- Fixes a welding head's square column to a robot's standard tool face.
- Datum: tool face z = 0, down negative, tool axis in the middle.
- Robot side, ISO 9409-1-50-4-M6: 31.5 mm H7 recess 6 mm deep, 63 mm face, four M6 threads on a 50 mm circle at 0°, 90°, 180° and 270°, 6 mm pin hole on the same circle at 45°, 7 mm deep.
- Column: 30 × 30 mm, sides square to 0°, top at z = −11, with two M5 threads 12 mm deep at x = ±6.
- The head must come off the robot in one piece, from below.
- Side knock of 150 N at z = −229.
- Yearly need: 4,000.

The head has to leave the robot without coming apart. So the column's two M5 screws go in from the robot's side and the four M6 screws from below, beside the column. A disc does this: turned from 6061, drilled and counterbored, tumbled and anodised black.

It is 66 mm across and 11 mm thick. A spigot 3 mm high centres it in the recess. The M5 heads stand 0.5 mm above the face, inside that spigot, so they never touch the robot. Under them 6.5 mm of metal remain.

The M6 heads sink fully into 11 mm counterbores, which leave 4.5 mm to clamp and clear the column's sides by 4.5 mm. M6 × 12 screws then reach 7.5 mm past the face. A pressed 6 mm pin at 45° clocks the head.

The knock makes 34 Nm at the face. Tipping about the rim of the 63 mm face, the worst M6 sees about 370 N, little for its size. The column's M5 screws see more: 33 Nm at the column's top, tipping about its edge, puts about 1,300 N on the worse one. An M5 of class 8.8 has a proof load of about 8,200 N, so it holds too.

CAD program (CadQuery, mm):

```python
"""Head adaptor."""

import cadquery as cq

LEAD_IN = 0.5
SLIP = 0.02
DOWEL_PRESS = 0.01
EDGE_BREAK = 0.5
CLEARANCE = {2: 2.4, 3: 3.4, 4: 4.5, 5: 5.5, 6: 6.6, 8: 8.5}
TOOL_RECESS = (15.75, 6)
TOOL_CIRCLE = 25
TOOL_PIN = (6, 7)
ADAPTOR = (33, 11)
COLUMN_SCREW = 6

ADAPTOR_SEAT, ADAPTOR_SPIGOT, ADAPTOR_PIN = -4.5, 3, 45  # seats of the screws, spigot's height, angle of the pin


def adaptor_section():
    """From the spigot down over the rim."""
    (r, thickness), spigot = ADAPTOR, TOOL_RECESS[0] - SLIP
    return [(spigot - LEAD_IN, ADAPTOR_SPIGOT), (spigot, ADAPTOR_SPIGOT - LEAD_IN), (spigot, 0),
            (r - EDGE_BREAK, 0), (r, -EDGE_BREAK), (r, EDGE_BREAK - thickness), (r - EDGE_BREAK, -thickness)]


adaptor = (  # mates with ISO 9409-1-50-4-M6
    cq.Workplane("XZ")
    .polyline([(0, ADAPTOR_SPIGOT), *adaptor_section(), (0, -ADAPTOR[1])])
    .close()
    .revolve(360, (0, 0, 0), (0, 1, 0))
    .faces("<Z").workplane()
    .polarArray(TOOL_CIRCLE, 0, 360, 4)
    .cboreHole(CLEARANCE[6], 2 * 5.5, ADAPTOR[1] + ADAPTOR_SEAT)
    .faces(">Z").workplane()
    .pushPoints([(-COLUMN_SCREW, 0), (COLUMN_SCREW, 0)])
    .cboreHole(CLEARANCE[5], 2 * 4.75, ADAPTOR_SPIGOT - ADAPTOR_SEAT)
    .faces(">Z").workplane()
    .polarArray(TOOL_CIRCLE, ADAPTOR_PIN, 360, 1)
    .hole(TOOL_PIN[0] - 2 * DOWEL_PRESS)
)

result = adaptor
```
